- A camera head tilts on a motor without a brake. It is tail-heavy by about 2,800 g·mm, and this part must cancel that.
- Datum: the tilt axis, with z forward along the lens.
- Free room: a ring-shaped space inside the head's front rim. The rim's bore has a radius of 30.1 mm from z = 28 to 42.
- Inside it, the lens rolls about its own axis; its largest radius there is 24.3 mm.
- In front is a conical trim piece. Its rear edge is at radius 24.4, z = 36.6, and its back runs out to radius 29.2 at z = 42.
- Behind, the space is free to z = 20.
- It must add as little mass as it can, never rattle, and not upset the head sideways.
- No load but its own weight and handling knocks. 30,000 a year.

Mass does most good far forward, so the ring fills the front of the space. It runs from z = 27.8 to 41, with its front face coned to follow the trim, about 0.6 mm clear of it.

The bore is 50 mm, which leaves 0.7 mm to the rolling lens. The outside is 60.08 mm, with 0.06 mm a side for adhesive in the rim's bore.

That makes 9,940 mm³. In brass it weighs 85 g, with its centre 33.6 mm ahead of the tilt axis: 2,840 g·mm. Aluminium would need three times the volume, and the extra could only go further back, where each gram counts for less and the room soon ends: filled back to z = 20, it would weigh 45 g and give only about 1,340 g·mm, under half the need.

Free-cutting brass C360 is turned and parted from tube in one set-up, so little is cut away. A full ring has its weight on the lens axis and adds no sideways error.

The part in CadQuery (millimetres):

```python
"""Balance ring. Sets the head's centre of mass on the tilt axis"""

import cadquery as cq

LOOSE_BOND = 0.12
RIM_BORE = 30.1
RIM_STEP = 42
BEZEL_R = 24
BEZEL_Z = 38.2
WEIGHT_Z = 27.8


def weight_bore():
    return [(RIM_BORE - 1, RIM_STEP - 1), (BEZEL_R + 1, BEZEL_Z - 1.8), (BEZEL_R + 1, WEIGHT_Z)]


def weight_outline():
    return [(RIM_BORE - LOOSE_BOND / 2, WEIGHT_Z), (RIM_BORE - LOOSE_BOND / 2, RIM_STEP - 1)]


weight = (
    cq.Workplane("XZ")
    .polyline(weight_outline() + weight_bore())
    .close()
    .revolve(360, (0, 0), (0, 1))
)

result = weight
```
